- Front wall of a small suction fan, with its air inlet. Fingers must be kept off the impeller.
- Datum: fan axis and the casing's front rim; x right as seen from behind, y up, in mm.
- Rim: 1.6 wall outside a spiral of tangent arcs, radii 24.2, 25.6 and 31, centred at (0.6, 0.6), (−0.8, 0.6) and (−0.8, −4.8), with an outlet at lower left from x −31.8, where the wall ends at y −16.
- Casing ears 14.4 behind the rim at (26, 17), (24, −19), (−30, 19), with holes for 2.6 mm screws driven from behind.
- Impeller: 45 across, eye 22, its front 0.8 behind the rim.
- A foam ring, 36 across, sticks on the front. Its seat must lie 2.0 ahead of the rim at the axis and lean back 1° at the top.
- A chassis rib stands 1.9 ahead of the rim, at the bottom edge.
- 2.3 L/s of filtered air, 400 Pa.
- 100,000 a year.

The plate follows the casing's outline and is 1.6 mm thick, which leaves 0.3 mm to the rib in front and 0.8 mm to the impeller behind.

The foam needs a leaning seat, so a shallow round pad, 36 mm across, rises 0.4 mm from the front face and tilts by 1°. Tilting the whole plate would spoil the impeller's gap.

The inlet matches the 22 mm eye. Six spokes, 1.2 mm wide, carry a small ring at the middle. The widest round object that passes is about 6.5 mm. About 300 mm² stay open, so 2.3 L/s pass at under 8 m/s.

Three bosses reach 14.4 mm back to the casing's ears and are cored for the screws. The screws go in from behind, so no head disturbs the front face.

ABS, injection moulded with a straight draw: plate, grille and bosses come out in one shot.

The model, in CadQuery:

```python
"""Fan inlet plate. z = 0 is its front face, 1.6 ahead of the casing's rim, and z points to the rear."""

from math import atan2, cos, degrees, radians, sin, tan
import cadquery as cq


def ahead(start, length, angle):
    """The place that lies so far from start, at that angle from +x."""
    return start[0] + length * cos(radians(angle)), start[1] + length * sin(radians(angle))


def bearing(a, b):
    return degrees(atan2(b[1] - a[1], b[0] - a[0]))


ORIGIN = (0, 0)
DRAFT, RIB_DRAFT, PIN_DRAFT = 1, 0.75, 0.6
BOSS_D = 5.2
PILOT_D = 2.1
FAN_BACK = 16
FAN_PLATE = 1.6
EYE_D = 22
FAN_SPOTS = [(26, 17), (24, -19), (-30, 19)]
VOLUTE_ARCS = [((0.6, 0.6), 24.2, -125, 125), ((-0.8, 0.6), 25.6, 0, 90), ((-0.8, -4.8), 31, 90, 90)]  # centre, radius, start, sweep
VOLUTE_T = 1.6
OUTLET_Y = -16
FAN_GASKET_D = 36
GASKET_SEAT = cq.Location((0, 0, -0.4), (1, 0, 0), DRAFT)  # the foam's seat: 0.4 ahead of the front face at the axis, and leaning back by 1 degree at the top


def post(spots, d, z0, z1, draft):
    """Round bosses or cored holes, d across at z1 and wider by the draft toward their root at z0."""
    h = abs(z1 - z0)
    cone = cq.Solid.makeCone(
        d / 2 + h * tan(radians(draft)), d / 2, h, cq.Vector(0, 0, 0), cq.Vector(0, 0, 1 if z1 > z0 else -1)
    )
    return (
        cq.Workplane("XY", origin=(0, 0, z0))
        .pushPoints(spots)
        .eachpoint(lambda loc: cone.moved(loc), True)
        .combine()
    )


def pilots(spots, z0, z1):
    """Cored holes for tapping screws, from their mouth at z0 to z1, with a lead-in."""
    core = post(spots, PILOT_D - 2 * abs(z1 - z0) * tan(radians(PIN_DRAFT)), z0, z1, PIN_DRAFT)
    lead_in = post(spots, PILOT_D - 0.2, z0, z0 + (0.5 if z1 > z0 else -0.5), 45)
    return core.union(lead_in)


def volute(grow=0):
    """The plan of the spiral casing, three tangent arcs and the outlet."""
    centre, r, start, _ = VOLUTE_ARCS[0]
    plan = cq.Workplane("XY").moveTo(*ahead(centre, r + grow, start))
    for centre, r, start, sweep in VOLUTE_ARCS:
        end = ahead(centre, r + grow, start + sweep)
        plan = plan.threePointArc(ahead(centre, r + grow, start + sweep / 2), end)
    return plan.lineTo(end[0], OUTLET_Y).close()


grille = (
    cq.Sketch()
    .circle(EYE_D / 2)
    .circle(4, mode="s")
    .parray(EYE_D / 4, 0, 360, 6)
    .rect(EYE_D / 2 + 1, 1.2, mode="s")
    .reset()
    .circle(2.8)
)

plate = volute(VOLUTE_T).extrude(FAN_PLATE)
for spot in FAN_SPOTS:
    angle = bearing(ORIGIN, spot)
    plate = plate.union(
        cq.Workplane("XY").center(*ahead(spot, -3.5, angle)).slot2D(14, 7, angle).extrude(FAN_PLATE)
    )

result = (
    plate
    .union(post(FAN_SPOTS, BOSS_D, FAN_PLATE, FAN_BACK, RIB_DRAFT))
    .union(cq.Workplane(obj=cq.Solid.makeCone(FAN_GASKET_D / 2, FAN_GASKET_D / 2 + 0.5, 1).moved(GASKET_SEAT)))
    .cut(cq.Workplane("XY", origin=(0, 0, -1)).placeSketch(grille).extrude(FAN_PLATE + 1))
    .cut(pilots(FAN_SPOTS, FAN_BACK, FAN_PLATE + 0.5))
)
```
